Job: join a drone's leg to its skid. Both are carbon tubes, and the joint sits in wet grass.

Take the crossing of the two axes as origin. The skid, 12 in diameter, runs straight through, fore and aft. The strut, 16 in diameter with a bore of 14, stands square to it, and its foot is 10 above the origin. A dowel of 2 mm, 24 above the origin and square to the strut's axis on the fore-and-aft side, sets the strut's direction. In the craft the strut leans 18° sideways.

The worst case is a 4 g landing on one end of the skid: 86 N, 129 from the strut. Water that runs down inside the strut must get out. Quantity: 200 a year.

The off-centre landing gives 86 N × 129 = 11 N m. At the strut's foot the tube carries nothing yet, so the socket's wall takes it all. With 19.6 outside and 16.25 inside, its section modulus is 390 mm³ and the stress 28 MPa. PA12 stands roughly 45, so sintered nylon will do, and the process makes both crossing sockets in one piece.

The strut's socket runs from 10 to 36, which gives 26 of bond length. The skid's sleeve is 30 long and 15 in diameter, with a collar of 16.5 at each end. Both bores have 0.25 of play for adhesive. The dowel's hole lies near the middle of the bond, where the strut shares the load.

A channel 3 wide and 2 deep crosses under the strut's foot and lets the water out on both sides.

The model, in build123d:

```python
"""Skid tee."""

import functools
from build123d import *

PIN_SLIDE = 2.05
PRINT_PLAY = 0.25
SKID_D = 12
STRUT_D = 16
TEE_D, TEE_L, TEE_COLLAR, TEE_SOCKET_D, TEE_H = 15, 30, (16.5, 3), 19.6, 36
TEE_FLOOR = 10
TEE_PIN_Z = 24
TEE_DRAIN = (3, 2)
ADD, CUT = Mode.ADD, Mode.SUBTRACT


def posts(d, points, z0, z1, mode=ADD, on=Location()):
    """Upright pins or holes."""
    with Locations(*[on * Pos(x, y, (z0 + z1) / 2) for x, y in points]):
        Cylinder(d / 2, abs(z1 - z0), mode=mode)


def block(xs, ys, zs, mode=ADD, on=Location()):
    with Locations(on * Pos(sum(xs) / 2, sum(ys) / 2, sum(zs) / 2)):
        Box(*(abs(b - a) for a, b in (xs, ys, zs)), mode=mode)


def turned(profile, mode=ADD, on=Location()):
    """A body of revolution about z, from (diameter, z) corners."""
    with BuildSketch(Plane(on * Location(Plane.XZ))) as face:
        Polygon(*[(d / 2, z) for d, z in profile], align=None)
    revolve(face.sketch, Axis.Z.located(on), mode=mode)


def along(at, axis, side=None):
    """A place whose z points along the axis."""
    return Location(Plane(at, x_dir=side, z_dir=axis))


def through(a, b):
    return -a / 2 + b, a / 2 + b


ALONG_Y = along((0, 0, 0), (0, 1, 0), (1, 0, 0))
FRONT = Location(Plane.XZ)  # its x and y are the piece's x and z, and its z points toward -y


@functools.cache
def make_skid_tee():
    collar, length = TEE_COLLAR
    end = [(TEE_D, TEE_L / 2 - length - 0.7), (collar, TEE_L / 2 - length), (collar, TEE_L / 2 - 0.7), (TEE_D, TEE_L / 2), (0, TEE_L / 2)]
    with BuildPart() as tee:
        turned([(d, -z) for d, z in reversed(end)] + end, on=ALONG_Y)
        turned([(0, 0), (TEE_D - 1, 0), (TEE_SOCKET_D, TEE_FLOOR - 3), (TEE_SOCKET_D, TEE_H - 0.5), (TEE_SOCKET_D - 1, TEE_H), (0, TEE_H)])
        posts(SKID_D + PRINT_PLAY, [(0, 0)], -TEE_L, TEE_L, CUT, ALONG_Y)
        turned([(0, TEE_FLOOR), (STRUT_D + PRINT_PLAY, TEE_FLOOR), (STRUT_D + PRINT_PLAY, TEE_H - 0.5), (STRUT_D + 1, TEE_H), (0, TEE_H)], CUT)
        block(through(2 * TEE_SOCKET_D, 0), through(TEE_DRAIN[0], 0), (TEE_FLOOR - TEE_DRAIN[1], TEE_FLOOR), CUT)  # drains the strut, under its foot
        posts(PIN_SLIDE, [(0, TEE_PIN_Z)], 0, TEE_SOCKET_D, CUT, FRONT)
    return tee.part


result = make_skid_tee()
```
